- Two of these hold a 7 g lithium pouch cell in its bay on a small RC aircraft, one on each flank. Together they should give about 5 N of friction, so that the cell stays put in flight and a hand can pull it out.
- Datum: x = 0 at the pocket's end nearest the bay's mouth, y = 0 at the cell's middle plane, z = 0 on the pocket's floor, in mm.
- The cell slides in towards +x. Its flank lies at y = 9 and is flat from z = 0 to 4.4. The foil mustn't be cut or snagged.
- The pocket runs from x = 0 to 5.6. Its back wall slopes from y = 12.7 at x = 0 to y = 11.1 at x = 5.6. It is open towards the cell and upward, and the bay's wall beside it is at y = 9.5.
- The opposite pocket is a mirror image.
- 400,000 a year.

The pad has to push gently on foil and keep pushing as cells vary in width, so I use firm closed-cell EVA foam. It is cut from 4 mm sheet on a steel-rule die, which suits a flat outline at this volume. The 4 mm height stays within the flat of the cell's flank.

The back follows the pocket's slope. The front starts level with the bay's wall at y = 9.5, so the cell's edge can't catch it. It then ramps to y = 8 over 2.4 mm and stays there to its far end, which squeezes the foam by 1 mm. The corners are rounded to 0.5 mm.

Both faces of the sheet are alike, so the same pad turned over fits the mirrored pocket. It is stuck in, since the cell drags on it at every change. The 5 N of friction is an estimate, to be tested with the chosen foam.

CAD program (FreeCAD, mm):

```python
"""Cell pad. Here the pocket's end nearest the bay's mouth is at x = 2.9, not at x = 0 as in the brief; y and z are the brief's."""

import FreeCAD as App
import Part
from FreeCAD import Vector

CELL_PAD = [(2.9, 9.5), (5.3, 8), (8.5, 8), (8.5, 11.1), (2.9, 12.7)]  # the cell enters over its ramp and squeezes it by 1 mm
CELL_PAD_HIGH = 4
CELL_PAD_CORNER = 0.5

outline = Part.makePolygon([Vector(x, y, 0) for x, y in CELL_PAD + CELL_PAD[:1]])
pad = Part.Face(outline).extrude(Vector(0, 0, CELL_PAD_HIGH))
corners = [e for e in pad.Edges if abs(e.CenterOfMass.z - CELL_PAD_HIGH / 2) < 0.01]
pad = pad.makeFillet(CELL_PAD_CORNER, corners)

result = pad
Part.show(result)
```
